- Right-hand side plate of an exoskeleton's knee: the outer plate on the right leg, the inner one on the left.
- Datum: pivot axis and knee mid-plane. Places are (rearward, up) in mm.
- Bearing: 37 × 12 mm, inner face 16 mm from mid-plane; 3.2 kN radial. A press sleeve must reach its inner ring from outside.
- Parts between the plates end 18 mm from mid-plane.
- M6 bolts: (-12, 95), (-35.5, 88), (-35.5, 66), (-32.7, -35.1), and (41.7, 62.4), where the lock's pivot brings about 1.1 kN.
- M5 stay: (-69, 69).
- M4 clearance, disc: (-61, 44), (26, 33), (-40, -18).
- M4 sunk, cable block: (75, 77), (75, 97).
- M4 threads, covers: (31, 100), (58, 100), (-53, 12), (-15, -29), (33, 50).
- Room: 108 mm up; a 46 mm opening round the bearing; a disc 36 mm from mid-plane.
- 40 a year.

The plate ties the bearing to the lock's pivot, and the distance between them sets how the teeth meet. I mill it from 7075-T6 plate, with bearing seat and bolt holes cut in one set-up.

The web is 4 mm thick. At the lock's bolt, 1,100 / (6 × 4) = 46 MPa of bearing pressure is modest. The bearing needs more depth, so a 45 mm boss runs from 16 to 29.5 mm off the mid-plane. That leaves a 4 mm wall round the seat.

The seat is 36.98 mm, a light press. A 1.5 mm lip holds the bearing against side thrust, and its 32 mm opening lets the press sleeve through to the inner ring.

Every plate carries all the holes, for both its outer and its inner place, so one right-hand part serves both legs. Three windows take out weight between the bolts, with corner radii that a small cutter can reach.

CAD program (CadQuery, mm):

```python
"""Right knee cheek."""

from math import asin, cos, degrees, radians, sin, tan
import cadquery as cq

LEAD = 0.5  # lead-in of seats and pins


def polar(r, angle):
    return r * cos(radians(angle)), r * sin(radians(angle))


def turned(x, y, angle):
    c, s = polar(1, angle)
    return x * c - y * s, x * s + y * c


def bend_at(before, corner, after):
    """Where the arc of a corner (x, y, radius) starts and ends."""
    a, b, c = (cq.Vector(*p[:2]) for p in (before, corner, after))
    inward, onward = (b - a).normalized(), (c - b).normalized()
    reach = corner[2] * tan(inward.getAngle(onward) / 2)
    return b - inward * reach, b + onward * reach


KNEE_BACK = 12  # the pivot lies behind the load line, so weight holds the knee straight
KNEE_BEND = 120
LEG_X, CHEEK_GAP, CHEEK_T, CHEEK_TOP = -KNEE_BACK, 36, 4, 107
CHEEK_IN, CHEEK_OUT = CHEEK_GAP / 2, CHEEK_GAP / 2 + CHEEK_T
BEARING_W = 12
BEARING_Y = 16
BOSS_D = 45
LIP_D = 32
LIP_T = 1.5
BEARING_SEAT = 36.98
PAWL_ANGLE = 98
BACKLASH = 0.6
PAWL_PIVOT = turned(56, -50, PAWL_ANGLE)  # inside the line of the tooth's force, so load draws the hook in
POST_R = 48
BUFFER_D = 16
STOP_POST = polar(POST_R, PAWL_ANGLE - BACKLASH + KNEE_BEND + degrees(asin(BUFFER_D / 2 / POST_R)))
BLOCK_SCREWS = [(75, 77), (75, 97)]
KNEE_SOCKET_BOLTS = [(LEG_X, 95), (-35.5, 88), (-35.5, 66)]
CHEEK_BOLTS = [*KNEE_SOCKET_BOLTS, PAWL_PIVOT, STOP_POST]
STANDOFFS, LOCK_COVER_SCREWS = [(-61, 44), (26, 33), (-40, -18)], [(31, 100), (58, 100)]
GUARD_SCREWS = [(-53, 12), (-15, -29), (33, 50)]
STAY_FOOT = (-69, 69)

INNER_FACE = cq.Workplane("XZ", origin=(0, CHEEK_IN, 0))
OUTER_FACE = cq.Workplane("ZX", origin=(0, CHEEK_OUT, 0))
BEARING_FACE = cq.Workplane("XZ", origin=(0, BEARING_Y, 0))


def slab(corners):
    """A plate as thick as the cheek through corners (x, z, radius)."""
    bends = [bend_at(corners[i - 1], corner, corners[(i + 1) % len(corners)]) for i, corner in enumerate(corners)]
    last = bends[-1][1]
    sketch = INNER_FACE.moveTo(last.x, last.y)
    for start, end in bends:
        sketch = sketch.lineTo(start.x, start.y).tangentArcPoint((end.x, end.y), relative=False)
    return sketch.close().extrude(-CHEEK_T)


def make_right_knee_cheek():
    cheek = slab([(-40, -50, 9), (24, -15, 20), (40, 46, 20), (82, 68, 6), (82, CHEEK_TOP, 5), (-26, CHEEK_TOP, 20), (-81, 71, 9)])
    for window in ([(-39, -10, 4.5), (-20, 22, 5), (-30, 55, 5), (-55, 57, 4.5)], [(-10, 25, 5), (17, 25, 5), (29, 71, 6), (6, 85, 6), (-23, 80, 5)],
                   [(3, 93, 4.2), (46, 74, 6), (65, 68, 4.5), (65, 93, 5)]):
        cheek = cheek.cut(slab(window))

    cheek = cheek.union(BEARING_FACE.circle(BOSS_D / 2).extrude(-(BEARING_W + LIP_T)))
    cheek = cheek.copyWorkplane(BEARING_FACE).pushPoints([(0, 0)]).cboreHole(LIP_D, BEARING_SEAT, BEARING_W)
    cheek = cheek.faces("<Y").edges(cq.selectors.RadiusNthSelector(0)).chamfer(LEAD)

    for d, places in ((6.2, CHEEK_BOLTS), (4.5, STANDOFFS), (5.5, [STAY_FOOT]), (4, LOCK_COVER_SCREWS + GUARD_SCREWS)):
        cheek = cheek.copyWorkplane(INNER_FACE).pushPoints(places).hole(d)
    return cheek.copyWorkplane(OUTER_FACE).pushPoints([(z, x) for x, z in BLOCK_SCREWS]).cskHole(4.5, 9, 90)


result = make_right_knee_cheek()
```
